The vacuum body of our hand-operated gate valve is a flat box, and this piece closes its bottom. It fits between two 3 mm walls of 304, whose inner faces are 22 mm apart, and two side strips 180 mm apart. The walls end 99 mm below the port axis. The piece's inner face must lie 93 mm below that axis.

Each time the valve shuts, a steel stop lands on this inner face at mid-length. Its tip is 8 mm wide along the piece, sits 3.4 mm off the middle toward one wall, and presses with up to 700 N.

Inside is 1e-10 mbar, outside is air, and the body bakes at 250 °C. The whole body may leak 5e-10 mbar l/s. A hand torch reaches the long joints only from outside, and no closed gap along them may face the vacuum. We build 600 valves a year, with one piece in each.

The long joints must be tight, yet can be reached from one side only. I use a 304 strip, 180 x 22 x 6 mm, laser-cut and then milled along its weld edges. 304 welds readily to the walls and stands the bake.

**Lips.** A seam on the full 6 mm edge would melt only the outer part and leave a closed gap behind it. Both long edges are therefore relieved on the vacuum side, 2.5 mm wide, down to a lip 2.5 mm thick. The weld goes right through the lip and its root lies open to the vacuum. The relief runs straight out through both ends at full depth, so the lip is 2.5 mm thick over all 180 mm; the side strips close the relief's ends. A relief that ends in a 5 mm radius, 1 mm short of each end, misses the brief: over the last 6 mm of each long edge the lip thickens from 2.5 to 6 mm, and a weld 2.5 mm deep leaves a closed gap up to 3.5 mm deep behind it.

**Stop load.** The nearer wall takes 700 x 14.4/22 = 458 N. If only 8 mm of lip carried it, the stress at the lip's root would be 458 x 2.5 x 6/(8 x 2.5²) = 137 MPa, which 304 bears. The middle keeps its full 6 mm under the tip.

CAD program (OpenSCAD, mm):

```openscad
// Bottom strip. z = 0 is its outer face, 99 mm below the port axis; z points up, into the vacuum.

$fn = 96;

BODY_W = 192;
BODY_T = 28;
WALL_T = 3;
STRIP_T = 6;
SEAM_LIP = 2.5;
SEAM_W = 2.5;
SEAM_R = 5;
ROOM_W = BODY_W - 2 * STRIP_T;
ROOM_T = BODY_T - 2 * WALL_T;
BOTTOM_STRIP = [ROOM_W, -SEAM_R - 1];  // length, and what stays unrelieved at each end: less than nothing, so that the relief's end radius lies outside the strip
eps = 0.01;

module slot_overall(length, height) {
    hull()
        for (side = [-1, 1])
            translate([side * (length - height) / 2, 0])
                circle(d = height);
}

// Both edges are relieved on the vacuum side, from end to end, to a lip, which is welded right through from outside: no lap is left, and the root lies open.
module strip(length, solid_end) {
    difference() {
        translate([-length / 2, -ROOM_T / 2, 0])
            cube([length, ROOM_T, STRIP_T]);
        for (side = [0, 1])
            mirror([0, side, 0])
                translate([0, -ROOM_T / 2 + SEAM_W, SEAM_LIP + SEAM_R])
                    rotate([90, 0, 0])
                        linear_extrude(SEAM_W + eps)
                            slot_overall(length - 2 * solid_end, 2 * SEAM_R);
    }
}

strip(BOTTOM_STRIP[0], BOTTOM_STRIP[1]);
```
